This ring powers a leaf shutter. The thumb turns it 34.3° anticlockwise against a spring; released, it runs back and works the levers. Places are radius/angle about its axis, at rest, seen from the film.

- Journal 33.35 mm; height 1.0 mm.
- Spring pin, 1.5 mm, 25/319.3; 10 N when cocked.
- Thumb grip screw, 1.6 mm, 32/312.3. The case wall, radius 27 to 28.55, is open from 302.4° to 356.5°; its ends stop the ring.
- Latch nose, 18.5/168, catches at 32.8°.
- Bulb pin, 1 mm, 20.2/116; swung in to 19/116.6 for a B exposure, it catches about 9° from home.
- Running back, it lifts: delay nose (radius 0.5), 18.5 to 19.25, at 201°; pawl tip (radius 0.6), 18.7 to 21.3, at 239°, dropped 8° from home; retard pin (1.5 mm), 18.8 to 20.4, at 1°; lastly closing stud (1.5 mm), 22.4 to 25, at 263°.
- Cocked, it holds a 1 mm pin at 24/83.
- Retard blow: about 175 N.
- 1,000 yearly.

So many followers at one height suggest a flat cam with every lobe in one outline. I laser cut it from 0.8 mm hard stainless spring steel 301 and tumble the edges that rub. The spring pin's hole is cut small and reamed to 1.49 mm, as a laser can't hold a press fit.

The bore is 33.4 mm and the plain rim 1.3 mm wide. Each lobe's height is, within 0.1 mm, its follower's lifted place less the follower's radius; the pawl's reaches 21.3 - 0.6 = 20.7 mm. Its flank takes 5.5° and its flat top 6°, during which the blades stand open. The latch tooth reaches radius 19.5, so the nose holds it by 1 mm. The bulb tooth is undercut, so its pin isn't pushed out.

The arm widens to 10 mm at the case wall, where it meets the stops and covers part of the opening, then narrows under the grip.

When the retard stops the ring, arm and grip run on. A gusset over 35° braces the arm, with 3.5 mm radii at its root and 0.4 mm in other loaded corners. The strength under that blow is to be tested.

The model, in OpenSCAD:

```openscad
// Cocking ring.

$fn = 96;
RING_FN = 360;  // for the large radii

PIN = 1.0;
POST = 1.5;
SCREW_HOLE = 1.7;
THICK = 0.8;
PLAY = 0.05;
POST_SEAT = POST - 0.01;
CASE_R = 28.55;
RING_BORE = 33.4;
JOURNAL_R = (RING_BORE - PLAY) / 2;  // the cocking ring and the speed cam turn on it
COCKING_SCREW_R = 32;
BLADE_TURN = 10.3;
DRIVE_R = 18.2;
COCKING_AT = 312.3;
STROKE = 34.3;
LATCHED = 32.8;
ARM_W = 10;
BASE_R = 18;
TOOTH_R = 19.5;
// degrees that the arm's gusset spans; radii at the arm's root and in the other loaded corners
GUSSET = 35;
ROOT_R = 3.5;
CORNER_R = 0.4;
SPRING_PIN = [25, 319.3];
// degrees short of home, at which a lobe's end or crest, or the bulb tooth, is under its follower
DROP = 8;
BULB_CATCH = 7.5;
RETARD_END = 9;
DELAY_END = 28.4;
LIFT_END = 30.8;
// lengths of flanks and lands, in degrees
RISE = 5.5;
DWELL = 6;
RAMP = 2.2;
DELAY_RAMP = 0.5;
CLOSING = 7.5;
LIFT = 5;
BULB_RAKE = 1.4;
OPENER = [23.5, 252];
PAWL_TIP = [18.7, 244.5];
TIP_R = 0.6;
CLOSER = [4.6, 76];
DRIVE_PIN = [DRIVE_R, OPENER[1] + BLADE_TURN / 2];
LATCH = [18.5, 168];
BULB_PIN = [20.2, 116];
MODULE = 0.3;
PINION_TEETH = 8;
SECTOR_TEETH = 72;
WHEEL_TEETH = [30, 25];
SECTOR = [22.6, 13];
SECTOR_ARM = 5;
RETARD_R = 19.65;
ARBOR_RADII = [22.05, 22.05, 20.7];
PALLET_L = 4.45;
PALLET_WAY = 65;
CARRIER = [20.9, 102];
PALLET_OUT = 9;
FOLLOWER_D = 1.5;
DELAY = [21.1, 209];
DELAY_ARM = 3.2;
NOSE_R = 0.5;
DELAY_R = 18.75;
eps = 0.1;

// Places are [radius, angle]; points are [x, y].
function polar(radius, angle) = radius * [cos(angle), sin(angle)];
function point(place) = polar(place[0], place[1]);
function bearing(p) = atan2(p.y, p.x);

// The place of a point.
function spot(p) = [norm(p), (bearing(p) + 360) % 360];

// A place in the coordinates of the lever on that pivot.
function seen_from(pivot, place) = polar(place[0], place[1] - pivot[1]) - [pivot[0], 0];

function swung(p, centre, angle) = centre + polar(norm(p - centre), bearing(p - centre) + angle);

// The angle between two sides of a triangle.
function corner(a, b, opposite) = acos((a * a + b * b - opposite * opposite) / (2 * a * b));

// The place, at a radius, of the pinion that a wheel drives.
function meshing(driver, radius, teeth) =
    [radius, driver[1] + corner(driver[0], radius, MODULE * (teeth + PINION_TEETH) / 2)];

// Where a place on a lever comes to.
function turned(place, pivot, angle) = spot(swung(point(place), point(pivot), angle));

// The place, at a radius, of a follower that trails its pivot as the cocking ring runs down.
function trailing(pivot, arm, radius) = [radius, pivot[1] - corner(pivot[0], radius, arm)];

DRIVERS = [SECTOR_TEETH, WHEEL_TEETH[0], WHEEL_TEETH[1]];
function arbor(i) = meshing(i == 0 ? SECTOR : arbor(i - 1), ARBOR_RADII[i], DRIVERS[i]);

PALLET = spot(point(arbor(2)) + polar(PALLET_L, arbor(2)[1] + PALLET_WAY));
PALLET_DRAWN = turned(PALLET, CARRIER, PALLET_OUT);
SECTOR_PIN = trailing(SECTOR, SECTOR_ARM, RETARD_R + FOLLOWER_D / 2);
NOSE = trailing(DELAY, DELAY_ARM, DELAY_R + NOSE_R + PLAY);
FORK_AT = bearing(seen_from(OPENER, DRIVE_PIN));
OPENER_SWING = 2 * (180 - FORK_AT);
CLOSER_PIN = spot(point(OPENER) + polar(CLOSER[0], OPENER[1] + CLOSER[1]));
TIP_OPEN = turned(PAWL_TIP, OPENER, OPENER_SWING);
CLOSER_OPEN = turned(CLOSER_PIN, OPENER, OPENER_SWING);

module outline(places) {
    polygon([for (place = places) point(place)]);
}

// A part of a ring, between two angles.
module band(inner, outer, start, end, steps = 32) {
    step = (end - start) / steps;
    polygon(concat(
        [for (i = [0:steps]) polar(outer, start + i * step)],
        [for (i = [steps:-1:0]) polar(inner, start + i * step)]
    ));
}

// Two round ends and the web between them.
module link(a, radius_a, b, radius_b) {
    hull() {
        translate(a) circle(radius_a);
        translate(b) circle(radius_b);
    }
}

module holes(d, places) {
    for (place = places) translate(point(place)) circle(d = d);
}

// Fillets the inner corners within reach of the places.
module filled(radius, places, reach) {
    children();
    intersection() {
        offset(r = -radius) offset(delta = radius) children();
        for (place = places) translate(point(place)) circle(reach);
    }
}

// Rounds the outer corner within reach of the place.
module rounded(radius, place, reach) {
    difference() {
        children();
        difference() {
            translate(point(place)) circle(reach);
            offset(r = radius) offset(delta = -radius) children();
        }
    }
}

OPENING_END = TIP_OPEN[1] - DROP;
RETARD_CREST = SECTOR_PIN[1] - RETARD_END;
DELAY_CREST = NOSE[1] - DELAY_END;
LIFT_CREST = PALLET_DRAWN[1] - LIFT_END;

// top, foot, crest, end, radius of the hollow, radius of the shoulder
LOBES = [
    // throws the blades open; the pawl drops behind it before the latch catches
    [TIP_OPEN[0] - TIP_R, OPENING_END - DWELL - RISE, OPENING_END - DWELL, OPENING_END, 2, 0.6],
    // lifts the sector while they stand open
    [RETARD_R, RETARD_CREST - RAMP, RETARD_CREST, SECTOR_PIN[1] + 3, 0.3, 1.2],
    // lifts the delay sector before they open
    [DELAY_R, DELAY_CREST - DELAY_RAMP, DELAY_CREST, NOSE[1] + 3, 0.1, 0.3]
];

// The base circle with one lobe on it.
module lobe(top, foot, crest, end, hollow, shoulder) {
    rounded(shoulder, [top, crest], 1.5 * shoulder)
        filled(hollow, [[BASE_R, foot]], 1.5 * hollow) {
            circle(BASE_R, $fn = RING_FN);
            band(JOURNAL_R, top, crest, end);
            outline([[JOURNAL_R, crest], [BASE_R, foot], [top, crest]]);
        }
}

closing = CLOSER_OPEN[1] - DROP + 1;
latch = LATCH[1] - LATCHED;
bulb = BULB_PIN[1] - BULB_CATCH;

// Throws the blades shut and bars their rebound.
module closing_lobe() {
    low = CLOSER_OPEN[0] - POST / 2 - 0.1;
    high = CLOSER_PIN[0] - POST / 2 - 0.1;
    knee = [low + 0.6, closing + 4];
    offset(r = -3) offset(delta = 3)
        outline([[JOURNAL_R, closing + 4], [low, closing], knee, [high, closing + CLOSING],
                 [high, closing + CLOSING + 2.5], [JOURNAL_R, closing + 10]]);
}

top = PALLET_DRAWN[0] - PIN / 2;
end = PALLET_DRAWN[1] - STROKE - 1;

// A finger draws the pallet while the ring is cocked.
module finger() {
    rounded(1, [top, LIFT_CREST], 0.5)
        outline([[JOURNAL_R, end + 1], [top, end], [top, LIFT_CREST],
                 [PALLET[0] - PIN / 2 - 0.1, LIFT_CREST + LIFT], [21, end + 5], [JOURNAL_R, end + 6]]);
}

// Teeth for the latch and the bulb pin.
module tooth(start, rake, tip) {
    outline([[JOURNAL_R, start + 2 * rake], [tip, start], [tip, start + 1.5],
             [BASE_R, start + 7.5], [JOURNAL_R, start + 7.5]]);
}

edge = [[17, -2.2], [24, -2.2], [CASE_R - 1.6, -4.74], [CASE_R, -ARM_W / 2], [29.3, -1.45], [36.7, -1.1]];
necks = [for (p = [edge[1], edge[4]], side = [1, -1]) [norm(p), COCKING_AT + side * bearing(p)]];
toe = [BASE_R, COCKING_AT - GUSSET];

module arm() {
    offset(r = -ROOT_R) offset(delta = ROOT_R) {
        circle(BASE_R, $fn = RING_FN);
        rotate(COCKING_AT) translate(edge[0]) square([edge[1].x - edge[0].x, -2 * edge[0].y]);
        // a gusset braces the arm as the retard stops the ring
        outline([[JOURNAL_R, COCKING_AT], toe, necks[0]]);
    }
    rotate(COCKING_AT)
        polygon(concat(edge, [for (i = [len(edge) - 1:-1:0]) [edge[i].x, -edge[i].y]]));
    link(polar(SPRING_PIN[0], COCKING_AT), 1.2, point(SPRING_PIN), 1.5);
}

// of closing lobe, finger and retard lobe
roots = [for (angle = [closing + 3, closing + 10, end + 1, end + 6, LOBES[1][3]]) [BASE_R, angle]];

module cocking_ring_flat() {
    difference() {
        filled(CORNER_R, concat(roots, necks), 3 * CORNER_R) {
            for (l = LOBES) lobe(l[0], l[1], l[2], l[3], l[4], l[5]);
            closing_lobe();
            finger();
            tooth(latch, 0, TOOTH_R);
            tooth(bulb, BULB_RAKE, TOOTH_R - 0.15);
            arm();
        }
        circle(d = RING_BORE, $fn = RING_FN);
        holes(POST_SEAT, [SPRING_PIN]);
        holes(SCREW_HOLE, [[COCKING_SCREW_R, COCKING_AT]]);
    }
}

linear_extrude(THICK) cocking_ring_flat();
```
